- End of a prosthetic thumb with no joint of its own; it must sit stiffly on the thumb's cap.
- Datum: the first pin's axis, x across the thumb, y toward its back, z along this part.
- The cap's lug is 13.5 mm wide, from y = −4.4 to 3.7, and ends at z = 8.6. Two 3 mm pins cross it, at the datum and at y = −1.2, z = 5.4. Below the lug the cap, equally wide, runs down at 30° toward −y, and widens to 17 mm at 10 mm below the first pin. Its roof rises in front of the lug, from y = −4.4, z = 0.5 to y = −8.4, z = 2.8.
- Pinch: a rubber pad, 7.5 mm across and 1.5 mm thick, meets the index finger's pad. Its seat is centred at x = −1.4, y = −15.1, z = 36.3, and faces mostly along z, leaning about 21° to −x and 21° to −y.
- Key grip: the side of this part presses a key against the index finger.
- Load: 20 N across the tip at the pad.
- Dry use under a glove; 20 a year.

The pad sits far forward of the pins and faces an odd direction, so the body has to sweep from one to the other. Powder-printed PA12 gives that shape without tooling.

A fork 18 mm wide straddles the lug with 0.2 mm a side. Its two pins, 5.5 mm apart, stop it turning. At the pad 20 N acts 36 mm from the first pin: 0.73 N m, or 132 N at the second pin. Spread over two 2.05 mm cheeks that is about 11 MPa, which nylon carries easily. The holes are drilled to 2.9 mm through both cheeks, so the pins press in without play.

The section is nearly rectangular, 18 mm wide at the root and 14 mm at the last station. This gives flat flanks for holding a key, where an oval would let it roll. The domed end is cut to a flat at the pad's angle, so that the two pads meet face to face.

The part in build123d (millimetres):

```python
"""Thumb tip."""

import math
from bisect import bisect
from functools import cache
from itertools import accumulate
from build123d import *

SHUT = 80
THUMB_CURL = 30
MODULE = 0.6
WHEEL_TEETH = 24
SHIFT = 0.25
WORM_D = 6.5
WHEEL_R = MODULE * WHEEL_TEETH / 2
CENTRES = WHEEL_R + SHIFT * MODULE + WORM_D / 2
CLEAR = 0.3
TUBE_D = 17
CAP_TOP = 29
JOINT = (CENTRES + 1.5, 39)  # y and z of the first pin from the thumb's knuckle, with z along the cap
FORK_HOLE = 2.9
ANCHOR_R, ANCHOR_ANGLE, CRANK_R, CRANK_ANGLE, LINK_LENGTH = 5.8, 32, 5.5, 102.5, 40  # CRANK_R and CRANK_ANGLE place the second pin from the first; the rest is the fingers' linkage
LINK_X = 6.25
LINK_THICK = 1
LINK_ROOM = 0.2
FORK = 18
FORK_GAP = 2 * (LINK_X + LINK_ROOM) + LINK_THICK
FORK_ROOM = [(12, -1.5), (4.4, -1.5), (4.4, 2.5, 3), (1.6, 6.3), (0, 9.5, 2), (-1, 13), (-14, 13), (-14, -12), (12, -12)]
THUMB_LUG = (-4.4, 3.7, 8.6)  # front, back and end of the lug inside the thumb's tip
THUMB_TIP = [(-1, -1, 18.4, 15, 0, 4), (8, -3, 18.4, 15, 16, 4), (16, -6.8, 16.5, 14, 26, 4), (24, -10.6, 16, 12.5, 24, 3.6), (33, -13.8, 14, 10, 17, 3)]
HEEL, TIP_END = 6.5, 6
PAD_D, PAD_THICK = 7.5, 1.5  # rubber pad on a flat of each tip's dome
FINGER_PAD, THUMB_PAD = (45, 0, 3.5, 1), (86, -21, 3.8, 0)  # tilt toward the end, roll, height and shift of the flat: in the pinch the two lie face to face
X = Vector(1, 0, 0)
Z = Vector(0, 0, 1)


def polar(r, angle):
    return r * math.cos(math.radians(angle)), r * math.sin(math.radians(angle))


def outline(points):
    """A face from corners (u, v) or (u, v, radius)."""
    ends, edges = [], []
    for before, (u, v, *radius), after in zip(points[-1:] + points[:-1], points, points[1:] + points[:1]):
        corner = Vector(u, v)
        a, b = (Vector(*before[:2]) - corner).normalized(), (Vector(*after[:2]) - corner).normalized()
        half, r = math.acos(a.dot(b)) / 2, sum(radius)
        ends.append((corner + a * (r / math.tan(half)), corner + (a + b).normalized() * (r / math.sin(half) - r), corner + b * (r / math.tan(half))))
    for (start, middle, end), following in zip(ends, ends[1:] + ends[:1]):
        if (end - start).length > 1e-6:
            edges.append(Edge.make_three_point_arc(start, middle, end))
        if (following[0] - end).length > 1e-6:
            edges.append(Edge.make_line(end, following[0]))
    face = Face(Wire(edges))
    return face if face.normal_at().Z > 0 else -face


def rectangle(low, high, r=0):
    return outline([(low[0], low[1], r), (high[0], low[1], r), (high[0], high[1], r), (low[0], high[1], r)])


def disc(at, d):
    return Face(Wire.make_circle(d / 2, Plane(origin=(*at, 0))))


def prism(face, plane, start, end, mode=Mode.ADD):
    """Extrudes a sketch between two levels of a plane."""
    extrude(plane.offset(start) * face, end - start, dir=plane.z_dir, mode=mode)


def spun(profile, at=(0, 0, 0), along=Z, mode=Mode.ADD):
    """Revolves a profile of (diameter, height) about an axis."""
    plane = Plane(origin=at, z_dir=along)
    section = Face(Wire.make_polygon([plane.from_local_coords((d / 2, 0, h)) for d, h in profile]))
    revolve(section, Axis(at, along), mode=mode)


def hole(at, along, d, depth, mouth=0, point=0):
    """A hole from its mouth inward, with a 90 degree chamfer and a drill's point if given."""
    entry = [(d + 2 * mouth, -0.5), (d + 2 * mouth, 0), (d, mouth)] if mouth else [(d, -0.5)]
    spun([(0, -0.5), *entry, (d, depth), (0, depth + point)], at, along, Mode.SUBTRACT)


def curl(bend):
    """For fingers only, whose tips are jointed: the angle at which a link holds the tip when the knuckle stands at bend."""
    (anchor_y, anchor_z), (joint_y, joint_z) = polar(ANCHOR_R, ANCHOR_ANGLE - bend), JOINT
    span = math.hypot(anchor_y - joint_y, anchor_z - joint_z)
    corner = math.acos((span**2 + CRANK_R**2 - LINK_LENGTH**2) / (2 * span * CRANK_R))
    return math.degrees(math.atan2(anchor_z - joint_z, anchor_y - joint_y) - corner) % 360 - CRANK_ANGLE


def blend(rows, count):
    """Rows at even steps, on curves that pass through the given ones and never overshoot them."""
    steps = [math.dist(a[:4], b[:4]) for a, b in zip(rows, rows[1:])]
    rates = [[(v - u) / h for u, v in zip(a, b)] for a, b, h in zip(rows, rows[1:], steps)]
    slopes = [rates[0], *([2 * p * q / (p + q) if p * q > 0 else 0 for p, q in zip(a, b)] for a, b in zip(rates, rates[1:])), rates[-1]]
    run, out = [0, *accumulate(steps)], []
    for s in (i * run[-1] / (count - 1) for i in range(count)):
        k = min(bisect(run, s), len(steps)) - 1
        t, h = (s - run[k]) / steps[k], steps[k]
        out.append([(1 + 2 * t) * (1 - t) ** 2 * a + t * (1 - t) ** 2 * h * p + t * t * (3 - 2 * t) * b + t * t * (t - 1) * h * q
                    for a, b, p, q in zip(rows[k], rows[k + 1], slopes[k], slopes[k + 1])])
    return out


def oval(fullness, count):
    """Points round a unit oval: fullness 2 is a circle, 5 nearly a square."""
    ways = [polar(1, 90 + 360 * k / count) for k in range(count)]
    return [(u / r, v / r) for u, v in ways for r in [(abs(u) ** fullness + abs(v) ** fullness) ** (1 / fullness)]]


def ring(points):
    return Wire([Edge.make_spline([Vector(p) for p in points], periodic=True, parameters=list(range(len(points) + 1)))])


def tip_body(rows):
    def dome(row, depth):
        z, y, width, thick, lean, fullness = row
        return [(z + along, y - across, width * f, thick * f, lean, 2 + (fullness - 2) * f)
                for f in (0.1, 0.3, 0.5, 0.7, 0.85, 0.95) for along, across in [polar(depth * math.sqrt(1 - f * f), lean)]]

    stations = blend(dome(rows[0], -HEEL) + rows + dome(rows[-1], TIP_END)[::-1], 32)
    return Solid.make_loft([ring([(u * width / 2, y + across, z + along) for u, v in oval(fullness, 16) for across, along in [polar(v * thick / 2, lean)]])
                            for z, y, width, thick, lean, fullness in stations])


CRANK = polar(CRANK_R, CRANK_ANGLE)


def point(place, *at):
    return (place * Pos(*at)).position


def way(place, *along):
    return (point(place, *along) - place.position).normalized()


def pad_place(rows):
    """The middle of a pad's seat, with z out of the tip."""
    (z, y, _, _, lean, _), (tilt, roll, height, shift) = rows[-1], THUMB_PAD if rows is THUMB_TIP else FINGER_PAD
    return Pos(0, y, z) * Rot(90 + lean - tilt, roll, 0) * Pos(0, shift, height)


def pinned_tip(rows, room=FORK_ROOM, fold=curl(SHUT)):
    """A tip with its fork and the seat for its pad. The round cut lets a finger's tip fold clear of its cap; it takes nothing off the thumb's, which is fixed."""
    folded = Rot(-fold, 0, 0) * Pos(0, -JOINT[0], -JOINT[1])
    with BuildPart() as tip:
        add(tip_body(rows))
        prism(rectangle((-50, -50), (50, 50)), Plane.YZ, -FORK / 2, FORK / 2, Mode.INTERSECT)
        prism(outline(room), Plane.YZ, -FORK_GAP / 2, FORK_GAP / 2, Mode.SUBTRACT)
        hole(point(folded, 0, CENTRES, CAP_TOP), way(folded, -Z), TUBE_D + 2 * CLEAR, CAP_TOP)
        prism(disc((0, 0), 2 * PAD_D), Plane(pad_place(rows)), 0, 2 * PAD_THICK, Mode.SUBTRACT)
        for pin in ((0, 0), CRANK):
            hole((FORK / 2, *pin), -X, FORK_HOLE, FORK + 1)
    return tip.part


@cache
def make_thumb_tip():
    front, back, end = (size + math.copysign(CLEAR, size) for size in THUMB_LUG)
    return pinned_tip(THUMB_TIP, [(12, -1.5), (back, -1.5), (back, end, 3), (front, end, 3), (front, 1), (-14, 6.4), (-14, -12), (12, -12)], THUMB_CURL)


result = make_thumb_tip()
```
